We need the wall that closes each short end of a sealed, oil-filled transformer tank and cools it. It must shed about 500 W to still air at up to 40 °C, outdoors.

Datum: the middle of the end plate's top edge. The plate's outer face is flat, and the wall laps on it by about 8 mm. Upward, 699 mm stay open to the oil; then comes the rim, in the same plane, for another lap of 8 mm. The side walls' inner faces are 200 mm to each side. Posts stand behind the corners, so oil can enter only within 165 mm of the middle. The wall may stand out 150 mm.

The oil swings between −0.26 and +0.18 bar, up to 0.25 bar in a fault, plus a head of 0.75 m. The wall should flex with it. 3,000 a year.

A flat sheet here has under 0.3 m², far too little for 500 W. So the wall is folded into eight hollow fins, 100 mm deep and 700 mm high, which bring it to about 1.4 m², or 355 W/m². The rise has to be tested.

It is mild steel, 1 mm thick, folded on a corrugator, which shuts each fin's ends as a box. Thin sheet lets the faces flex with the oil. At 0.25 bar plus the head, a face held along both edges bears 0.031 × 100² / (2 × 1²) = 155 MPa, below the yield of 235 MPa.

Each fin has a 6 mm oil way inside. At a pitch of 45 mm the outermost ways end 160.5 mm from the middle, clear of the posts. Flat strips of 8 mm above and below the fins make the laps, and the 400 mm width fits between the side walls.

CAD program (build123d, mm):

```python
"""End wall. Its inner face is y = 0, the fins stand toward +y, and z is up from its lower edge, which lies 9 mm below the end plate's top edge."""

from build123d import *

TANK_Y = 200
WALL_T, WALL_LAP = 1, 8
FIN_H = 700
FIN_GAP = 6
FIN_EDGE_R = 2.5
FIN_END_R = 1.5
FIN_ROOT_R = 2
SEAM_W, SEAM_INSET, LAP_SEAM_W = 6, 4, 5  # a lap's weld bead runs SEAM_W / 2 from the wall's edge, stops 2 * SEAM_INSET short of each end, and is LAP_SEAM_W wide
SEAM_H = 0.4  # dressed nearly flush
FIN_W = FIN_GAP + 2 * WALL_T
END_FINS, END_PITCH, END_DEPTH = 8, 45, 100
END_WALL_L = 2 * TANK_Y
OUT = (Align.CENTER, Align.MIN, Align.MIN)
ALONG_X = (0, 90, 0)


def fin_body(depth, inset):  # the corrugator shuts a fin's ends at their full width and doesn't pinch them
    """All that lies within a fin's outside (inset 0) or within its inside, on a strip of the wall."""
    face = WALL_T - inset
    with BuildPart() as body:
        with Locations((0, face, WALL_LAP + inset)):
            Box(FIN_W - 2 * inset, depth, FIN_H - 2 * inset, align=OUT)
        fillet(body.edges().filter_by(Axis.Z).group_by(Axis.Y)[-1], FIN_EDGE_R - inset)
        ends = body.edges().filter_by_position(Axis.Y, face + 1, 2 * depth).group_by(Axis.Z)
        fillet(ends[0] + ends[-1], FIN_END_R - inset)
        with Locations((0, face - WALL_T)):
            Box(3 * FIN_W, WALL_T, FIN_H + 2 * WALL_LAP, align=OUT)
        strip = body.faces().filter_by(Plane.XZ).sort_by(Axis.Y)[1]
        fillet(strip.inner_wires()[0].edges(), FIN_ROOT_R + inset)
    return body.part


def bead(width, length):
    """A weld bead along z, which stands toward +y."""
    with BuildPart() as seam:
        with BuildSketch():
            with BuildLine():
                toes = Line((-width / 2, 0), (width / 2, 0))
                ThreePointArc(toes @ 1, (0, SEAM_H), toes @ 0)
            make_face()
        extrude(amount=length / 2, both=True)
    return seam.part


length = END_WALL_L
count = END_FINS
pitch = END_PITCH
depth = END_DEPTH

fin, oil, seam = fin_body(depth, 0), fin_body(depth, WALL_T), bead(LAP_SEAM_W, length - 4 * SEAM_INSET)
with BuildPart() as piece:
    Box(length, WALL_T, FIN_H + 2 * WALL_LAP, align=OUT)
    with GridLocations(pitch, 0, count, 1):
        add(fin)
        add(oil, mode=Mode.SUBTRACT)
    with Locations(*[Location((0, WALL_T, z), ALONG_X) for z in (SEAM_W / 2, FIN_H + 2 * WALL_LAP - SEAM_W / 2)]):
        add(seam)

result = piece.part
```
